A swivelling tail wheel on a wall-climbing robot runs between two of these pieces, each of which also carries a magnet shoe on its outer side. With the swivel axis and the wall as datums, the swivel's head has a flat side 18 mm off the axis, from 83.7 to 105.7 above the wall, with M6 threads at ±15, 94.7 up; the 12 mm wheel axle lies 30 forward and 40 up, and the shoe, 128 long, has M5 threads 86 forward and 26 back, both 32 up. The wheel presses with 2 kN on the pair, and a shoe pulls 640 N toward a flat wall, up to 1.5 kN on a curved one, about 40 mm to the side; the cheeks work in salt water, and 100 are needed a year.

The shoe hangs to one side, so sideways bending decides the thickness. At 1.5 kN and 40 mm the moment is 60 N m. The neck below the swivel's head is about 51 wide, and 8 mm of plate gives 60,000 / (51 x 8² / 6) = 110 MPa. Stainless 316 yields at about 205 and needs no coating in salt water.

The outline follows the load. It is 48 wide at the top, where two screws hold it to the swivel, and 128 long at the foot, to back the whole shoe. The foot ends 20 mm above the wall.

The plate is laser-cut. Only the axle's hole is reamed, to 12.03, because the pin has to slide in without rattling.

The model, in build123d:

```python
"""Fork cheek. y runs rearward from the swivel axis and z up from the wall; x = 0 is the middle of the plate, 22 to the side of that axis."""

from math import cos, radians, sin, tan
from build123d import *

WHEEL_D = 300
CHASSIS_PITCH = 3                # the robot's frame leans nose down about the axles of its drive wheels
CLEARANCE = {3: 3.4, 4: 4.5, 5: 5.5, 6: 6.6, 8: 9}
DRILL_POINT = 140
TAIL_Z = -13
TAIL_FOLD = 585
TAIL_BEND = 16
REAR_TRAIL = 30
REAR_WHEEL_D = 80
CHEEK_T = 8
KING_HEAD = (-84, -62)
KING_SCREWS_Y = (-15, 15)
BEARING_6201 = (12, 32, 10)
SHOE_L = 128
SHOE_SCREWS_Y = (-56, 56)
SHOE_SCREWS = [(y, 32) for y in SHOE_SCREWS_Y]
X = Vector(1, 0, 0)
Y = Vector(0, 1, 0)


def facing(at, z, x=None):
    """A place at `at` whose z points along z."""
    z = Vector(z)
    return Location(Plane(at, x_dir=x or (Y if abs(z.X) > 0.99 else X - z * z.dot(X)), z_dir=z))


def spots(way, level, points):
    """Places on the face that looks along `way`; each point gives the two other coordinates."""
    k = [abs(c) for c in way].index(1)
    return [facing((*p[:k], level, *p[k:]), way) for p in points]


def point(frame, *xyz):
    return (frame * Pos(*xyz)).position


CHASSIS = Pos(0, 0, WHEEL_D / 2) * Rot(CHASSIS_PITCH, 0, 0)
TAIL_FOLD_END = point(CHASSIS, 0, TAIL_FOLD + TAIL_BEND * sin(radians(CHASSIS_PITCH)), TAIL_Z - TAIL_BEND * (1 - cos(radians(CHASSIS_PITCH))))
KING_Z = TAIL_FOLD_END.Z


def outline(points, plane=Plane.XY):
    """A closed outline; a third number rounds that corner."""
    with BuildSketch(plane) as sketch:
        with BuildLine():
            Polyline(*[p[:2] for p in points], close=True)
        make_face()
        for p in points:
            if len(p) > 2:
                fillet(sketch.vertices().sort_by_distance(p[:2])[0], p[2])
    return sketch.sketch


def half_section(points):
    """Half the section of a round piece, from (diameter, z); a third number chamfers that corner."""
    flat, corners = [Vector(p[0] / 2, p[1]) for p in points], []
    for k, p in enumerate(points):
        if len(p) > 2:
            corners += [flat[k] + (flat[n % len(flat)] - flat[k]).normalized() * p[2] for n in (k - 1, k + 1)]
        else:
            corners.append(flat[k])
    return outline([(c.X, c.Y) for c in corners], Plane.XZ)


def sink(places, steps):
    with BuildPart(mode=Mode.PRIVATE) as tool:
        revolve(half_section([(0, 0), *[(d, -depth) for d, depth in steps]]), Axis.Z)
    with Locations(*places):
        add(tool.part, mode=Mode.SUBTRACT)


def tip(d):
    return d / 2 / tan(radians(DRILL_POINT / 2))


def drill(places, d, depth, blind=False):
    sink(places, [(d, 0), (d, depth), (0, depth + blind * tip(d))])


def clear(places, m, depth):
    drill(places, CLEARANCE[m], depth)


CHEEK_SCREWS = [(y, KING_Z + sum(KING_HEAD) / 2) for y in KING_SCREWS_Y]

# Carries the rear axle and a magnet shoe
top, toe, heel = KING_Z + KING_HEAD[1], -REAR_TRAIL - SHOE_L / 2, -REAR_TRAIL + SHOE_L / 2
with BuildPart() as part:
    extrude(outline([(-24, top, 3), (24, top, 3), (heel, 20, 8), (toe, 20, 8), (toe, 46, 8), (-24, 70, 20)], Plane.YZ), CHEEK_T / 2, both=True)
    clear(spots(X, CHEEK_T / 2, CHEEK_SCREWS), 6, CHEEK_T)
    clear(spots(X, CHEEK_T / 2, [(y - REAR_TRAIL, z) for y, z in SHOE_SCREWS]), 5, CHEEK_T)
    drill(spots(X, CHEEK_T / 2, [(-REAR_TRAIL, REAR_WHEEL_D / 2)]), BEARING_6201[0] + 0.03, CHEEK_T)

result = part.part
```
